This part joins ball nut to push rod inside an electric cylinder, and keeps them on one axis. Datum: the face that meets the nut's flange.

The nut's body, 28 mm across, enters 32 mm. Four M5 screws come through the flange on a 38 mm circle, at 45° to the flats below, and reach 10 mm in. The hollow rod, 25 mm across, ends in a shoulder with an M22 x 1.5 thread, 11 mm long with its relief. The 16 mm ball screw passes through.

A plastic guide ring, 16 mm long, goes on next to the flange and stops all turning. Inside it is 47.1 mm round with four flats 42.1 mm apart. The barrel's bore is eight-sided, 50 mm across flats.

A 6 x 6 mm magnet sits in the rod-side face, 19.5 mm from the axis and, seen from the rod, 60° anticlockwise from the middle of a flat. There it faces the home switch in the barrel's wall. Loads: 2,000 N either way, 1.9 N m. Grease inside. 160 a year.

Two seats on one axis are the heart of it: 28 mm for the nut, 32.5 deep, and 25 mm for the rod, 4 deep, with the M22 thread between. Those lengths add up to the 48 mm of the part. The rod's shoulder takes the push and the thread the pull.

The neck for the guide ring is 16.1 mm long, 47 mm round with flats 42 mm apart, so the ring slips on and its flats carry the torque. The nut's screws sit in the round corners between the flats, where 2 mm of wall remains outside them; on a flat they would break out. Behind the neck a full round shoulder traps the ring.

That shoulder is 47.6 mm across, the bar as bought, and clears the bore by 1.2 mm a side. 6061-T6 keeps the moving mass low, and stresses are small. It is milled from both ends, the second located from the first bore. A blind pocket takes the magnet.

The model, in FreeCAD:

```python
"""Piston. Centres the ball nut's body and the rod's end. The guide ring lies between its shoulder and the nut's flange."""

import math
import FreeCAD as App
import Part
from FreeCAD import Vector


def sin(degrees):
    return math.sin(math.radians(degrees))


def cos(degrees):
    return math.cos(math.radians(degrees))


def tan(degrees):
    return math.tan(math.radians(degrees))


LEAD_IN = 0.5
PITCH = {3: 0.5, 4: 0.7, 5: 0.8, 6: 1, 8: 1.25, 10: 1.5, 12: 1.75}  # ISO 261 coarse
CORE = {3: 2.5, 4: 3.3, 5: 4.2, 6: 5, 8: 6.8, 10: 8.5, 12: 10.2}  # tap drills
GLUE_GAP = 0.05
NUT_D = 28
NUT_L = 42
NUT_FLANGE_T = 10
NUT_PCD = 38
NUT_THREAD = 13
NUT_SCREWS = [(NUT_PCD / 2 * cos(a), NUT_PCD / 2 * sin(a)) for a in range(45, 360, 90)]
PISTON_D = 47.625
PISTON_T = 48
PISTON_NECK = 47
PISTON_AF = 42
GUIDE_L = 16
GUIDE_FIT = 0.1
NUT_SEAT = NUT_L - NUT_FLANGE_T + 0.5
ROD_D = 25
ROD_M = 22
ROD_SEAT = 4
HOME_MAGNET, HOME_MAGNET_AT = 6, (19.5 * cos(60), 19.5 * sin(60))


def drilled_depth(m, depth):
    return depth + 3 * PITCH[m]


def tapped(m, depth, places):
    """Blind tapped holes, which go up z from each place."""
    core, full = CORE[m] / 2, drilled_depth(m, depth)
    thread = Part.makeCylinder(m / 2, depth)
    drill = Part.makeCylinder(core, full - depth, Vector(0, 0, depth))
    tip = Part.makeCone(core, 0, core / tan(59), Vector(0, 0, full))
    hole = thread.multiFuse([drill, tip])
    return [hole.translated(place) for place in places]


def seat(d, z0, z1):
    """A bore from z0 to z1, with a lead-in at z0."""
    way = math.copysign(1, z1 - z0)
    axis = Vector(0, 0, way)
    lead_in = Part.makeCone(d / 2 + LEAD_IN, d / 2, LEAD_IN, Vector(0, 0, z0), axis)
    bore = Part.makeCylinder(d / 2, abs(z1 - z0) - LEAD_IN, Vector(0, 0, z0 + way * LEAD_IN), axis)
    return lead_in.fuse(bore)


def piston_neck():
    """Round, with four flats."""
    r, flat, corner = PISTON_NECK / 2, PISTON_AF / 2, 4
    # centre of the corner's arc, which touches the flat and the round
    x = flat - corner
    a = math.degrees(math.acos(x / (r - corner)))
    y = (r - corner) * sin(a)
    u, v = x + corner * cos(a / 2), y + corner * sin(a / 2)
    start, end = Vector(r * cos(a), r * sin(a), 0), Vector(r * sin(a), r * cos(a), 0)
    quarter = [
        Part.LineSegment(Vector(flat, -y, 0), Vector(flat, y, 0)).toShape(),
        Part.Arc(Vector(flat, y, 0), Vector(u, v, 0), start).toShape(),
        Part.Arc(start, Vector(r * cos(45), r * sin(45), 0), end).toShape(),
        Part.Arc(end, Vector(v, u, 0), Vector(y, flat, 0)).toShape(),
    ]
    edges = [e.rotated(Vector(0, 0, 0), Vector(0, 0, 1), turn) for turn in range(0, 360, 90) for e in quarter]
    return Part.Face(Part.Wire(edges))


shoulder = GUIDE_L + GUIDE_FIT
piston = piston_neck().extrude(Vector(0, 0, shoulder))
piston = piston.fuse(Part.makeCylinder(PISTON_D / 2, PISTON_T - shoulder, Vector(0, 0, shoulder)))
piston = piston.cut(seat(NUT_D, 0, NUT_SEAT))
piston = piston.cut(seat(ROD_D, PISTON_T, PISTON_T - ROD_SEAT))
piston = piston.cut(Part.makeCylinder(ROD_M / 2, PISTON_T))
for hole in tapped(5, NUT_THREAD, [Vector(x, y, 0) for x, y in NUT_SCREWS]):
    piston = piston.cut(hole)
piston = piston.cut(
    Part.makeCylinder(HOME_MAGNET / 2 + GLUE_GAP, HOME_MAGNET, Vector(*HOME_MAGNET_AT, PISTON_T - HOME_MAGNET))
)

result = piston.removeSplitter()
Part.show(result)
```
